Two cast covers on a robot's elbow each need a seal against coolant, 600 a year in all. The cover's rim is a long oval about two centres 230.4 mm apart, 80.9 mm in outer and 76.9 mm in inner radius, and stands 1 mm off its seat except at six pads of 7 mm diameter; two pads lie on the long axis, 74 mm beyond the centres, and four lie 74 mm to each side of it, 78 and 180 mm from the lower centre. Round each pad the rim swells inward to a boss of 7 mm radius, and the covers come off for service. The right cover's seat is bored to 138.6 mm diameter for the J3 reducer, whose axis lies 1 mm short of the upper centre.

The pads carry the screws' force and hold the gap at 1 mm. Closed-cell foam of 1.5 mm is therefore squeezed by a third, however hard the screws are pulled.

The ring follows the rim, so most of it is only about 4 mm wide. At each pad it has a notch of 3.7 mm radius, open to the outside, which clears the pad by 0.2 mm. The foam passes inside the screw on the boss, 3.3 mm wide there. At the upper end of the right cover the reducer's bore takes away part of the seat under it: only 75 − 3.7 − 69.3 = 2.0 mm of the foam bears, the narrowest place of the seal. The screw hole thus stays on the wet side and needs no seal of its own.

The six notches also locate the soft ring on the cover. At 600 a year a steel-rule die pays: one stroke cuts the whole outline, 392 × 162 mm, with clean edges on the narrow places.

The model, in CadQuery:

```python
"""Elbow gasket."""

import math
import cadquery as cq

UPPER_ARM = 435
J3 = (0, UPPER_ARM)
STOCK = 2
COVER_WALL = 3.5
GASKET, SQUEEZED = 1.5, 1  # closed-cell foam; the covers seat metal to metal, which sets its squeeze at a third
STOP_PAD = {3: 5, 4: 7}
GASKET_PLAY = 0.2
COVER_POST = 17

OVAL_AT, OVAL_R, OVAL_SHOULDER, OVAL_SCREWS = (25, 207), 81, 18, 74
OVAL_PAST = 1  # from J3 to the centre of the cover's upper end, which leaves the gasket a land outside the reducer
OVAL_LENGTH = math.dist(OVAL_AT, J3) + OVAL_PAST
OVAL_POST = 7


def oval_radius(wall=0):
    """The radius of the cover's drafted wall at the gasket face."""
    low = -STOCK - bool(wall)
    return OVAL_R - wall * 1.1 - (SQUEEZED - low) / (OVAL_SHOULDER - wall * 0.6 - low)


def oval(r):
    """A plate round two centres on the x axis."""
    return cq.Workplane("XY").center(OVAL_LENGTH / 2, 0).slot2D(OVAL_LENGTH + 2 * r, 2 * r).extrude(GASKET)


def outward_slots(r, reach):
    """A slot from each cover screw out past the edge."""
    middle = OVAL_SCREWS + reach / 2
    ends = [(-middle, 0), (OVAL_LENGTH + middle, 0)]
    sides = [(u, v) for u in (78, 180) for v in (-middle, middle)]
    return (
        cq.Workplane("XY")
        .pushPoints(ends)
        .slot2D(reach + 2 * r, 2 * r)
        .extrude(GASKET)
        .pushPoints(sides)
        .slot2D(reach + 2 * r, 2 * r, 90)
        .extrude(GASKET)
    )


room = oval(oval_radius(COVER_WALL)).cut(outward_slots(OVAL_POST, 20))
notches = outward_slots(STOP_PAD[4] / 2 + GASKET_PLAY, COVER_POST)

result = oval(oval_radius()).cut(room).cut(notches)
```
